Inside a prosthetic shank, the control board lies in a shallow tray on the frame. It needs a lid against rain and sweat. 1,500 a year.

Origin is the board's centre, x to the outer side, y up the leg. Heights are from the frame.

- Tray rim at 4.2 mm, wall 1.2 mm: 47 mm wide from y −39 to 59, narrowing to 38.2 mm at y −54.
- Board top at 4.6 mm. Leave 4 mm above it at mid-length, 2 mm at the lower end.
- The shin cover leaves 11 mm at the lower end, 17 halfway and 13 at the top, on the centreline.
- Leads leave just above the rim. Outer side: y 22 (7 mm wide), 9 (5), −32.6 (5). Inner side: 22 (9), −6 (4), −19 (4). Top end: x 0 (6).
- The beeper at x 8, y −21 must be heard.

Technicians will reopen it.

A moulded PC-ABS shell, 1.2 mm thick, follows the tray's outline, with 3° of draft so that it leaves the mould easily. The ribs inside it are up to 6.5 mm deep, and flat sides without draft would drag, so these have 0.5° a side: each rib thins from 1.2 mm at the roof to 1.1 mm at its tip.

Its roof follows the cover above. It stands 10.4 mm over the frame along the middle, which leaves 4.6 mm above the board, and drops to 8.35 mm at the lower end and 8.9 mm at the top.

Screws would need bosses at the sides, where most of the leads leave. Four ribs reach 1.5 mm past the seam instead and locate the lid sideways inside the tray's walls, with about 0.15 mm of play a side. Nothing locates it along the leg, so it is set flush with the tray's ends by hand before it is sealed. A bead of silicone closes the seam and can be cut for service.

Each lead has its own notch, 3.6 mm high and open at the seam, so the lid drops over plugs that are already in. The same silicone fills the notches.

A 3.5 mm hole over the beeper lets sound out. A stuck-on waterproof membrane covers it.

The part in CadQuery (millimetres):

```python
"""Board lid. Shuts the board and all its plugs in. Four ribs locate it sideways in the tray; a bead of silicone closes the seam and the notches round the leads.
A membrane over the beeper lets sound and air through, but no water."""

import cadquery as cq

SIDES = (-1, 1)
DRAFT = 1
FRAME_W = 47
MAIN_W = 35
MAIN_L = 104
MAIN_SOCKETS = {"J1": (1, 9), "J2": (-1, -6), "J3": (-1, 22), "J4": (1, 22), "J6": (-1, -19), "J7": (1, -32.6)}
CASE_T = 1.2
CASE_FOOT = -54
CASE_HEAD = 59
CASE_WAIST = -39
CASE_R = 4
CASE_SEAM = 4.2
CASE_PORTS = {"J1": 5, "J2": 4, "J3": 9, "J4": 7, "J5": 6, "J6": 4, "J7": 5}
CASE_PORT_H = 3.6
CASE_H = 10.4
BEEPER_AT = (8, -21)
VENT_HOLE = 3.5
CASE_RIBS, CASE_ROOF = (-13, 34), [(CASE_FOOT, 8.35), (CASE_WAIST, 9.7), (-25, CASE_H), (22, CASE_H), (CASE_HEAD, 8.9)]  # roof: along the board, and height over the frame
RIB_TAPER = 0.06  # on each flat side of a rib, from root to tip: half a degree of draft


def both_sides(half):
    """The closed ring of corners of a symmetric outline, from those of its right half."""
    return [*half, *((-x, y) for x, y in reversed(half)), half[0]]


def case_plan(wall=0.0):
    """The main board's case at its seam; it narrows at its foot, with the shin cover."""
    wide, narrow = FRAME_W / 2 - wall, MAIN_W / 2 + 1.6 - wall
    return (
        cq.Sketch()
        .polygon(both_sides([(narrow, CASE_FOOT + wall), (wide, CASE_WAIST), (wide, CASE_HEAD - wall)]))
        .vertices(">>Y[1]").fillet(10).reset()
        .vertices("<Y").fillet(CASE_R - wall).reset()
        .vertices(">Y").fillet(CASE_R - wall).reset()
    )


def case_ports():
    """A notch in the lid's wall behind each plug."""
    places = {ref: ((side * MAIN_W / 2, y, CASE_SEAM), 90 * side) for ref, (side, y) in MAIN_SOCKETS.items()}
    places["J5"] = ((0, MAIN_L / 2, CASE_SEAM), 180)
    ports = []
    for ref, w in CASE_PORTS.items():
        place, turn = places[ref]
        notch = cq.Sketch().polygon(both_sides([(w / 2 + 0.2, 0), (w / 2, CASE_PORT_H)])).vertices(">Y").fillet(1.5).reset()
        ports.append(cq.Workplane("XZ").placeSketch(notch).extrude(9).rotate((0, 0, 0), (0, 0, 1), turn).translate(place))
    return ports


def case_form(wall):
    """The case above its seam, under the sloping roof."""
    roof = (
        cq.Workplane("YZ")
        .polyline([(CASE_FOOT, 0), *((y, z - wall) for y, z in CASE_ROOF), (CASE_HEAD, 0)])
        .close()
        .extrude(FRAME_W, both=True)
    )
    return (
        cq.Workplane("XY", origin=(0, 0, CASE_SEAM))
        .placeSketch(case_plan(wall))
        .extrude(2 * CASE_SEAM, taper=3 * DRAFT)
        .intersect(roof)
    )


def lid_ribs():
    """Each reaches past the seam, with a lead-in, and thins toward its tip so that it leaves the mould."""
    wall, top, tip = FRAME_W / 2 - CASE_T, CASE_SEAM + 5.3, CASE_SEAM - 1.5
    root, thin = CASE_T / 2, CASE_T / 2 - RIB_TAPER
    corners = [(wall + 0.4, top), (wall + 0.4, CASE_SEAM), (wall - 0.15, CASE_SEAM), (wall - 0.5, tip), (wall - 2, tip), (wall - 2.2, top)]
    ribs = []
    for y in CASE_RIBS:
        wedge = (
            cq.Workplane("YZ")
            .polyline([(y - root, top), (y + root, top), (y + thin, tip), (y - thin, tip)])
            .close()
            .extrude(FRAME_W, both=True)
        )
        for side in SIDES:
            profile = cq.Workplane("XZ", origin=(0, y, 0)).polyline([(side * x, z) for x, z in corners]).close()
            ribs.append(profile.extrude(CASE_T, both=True).intersect(wedge))
    return ribs


vent = cq.Solid.makeCone(VENT_HOLE / 2 + 0.2, VENT_HOLE / 2, CASE_H - CASE_SEAM, cq.Vector(*BEEPER_AT, CASE_SEAM), cq.Vector(0, 0, 1))

lid = case_form(0).cut(case_form(CASE_T)).cut(cq.Workplane(obj=vent))
for port in case_ports():
    lid = lid.cut(port)
for rib in lid_ribs():
    lid = lid.union(rib)

result = lid
```
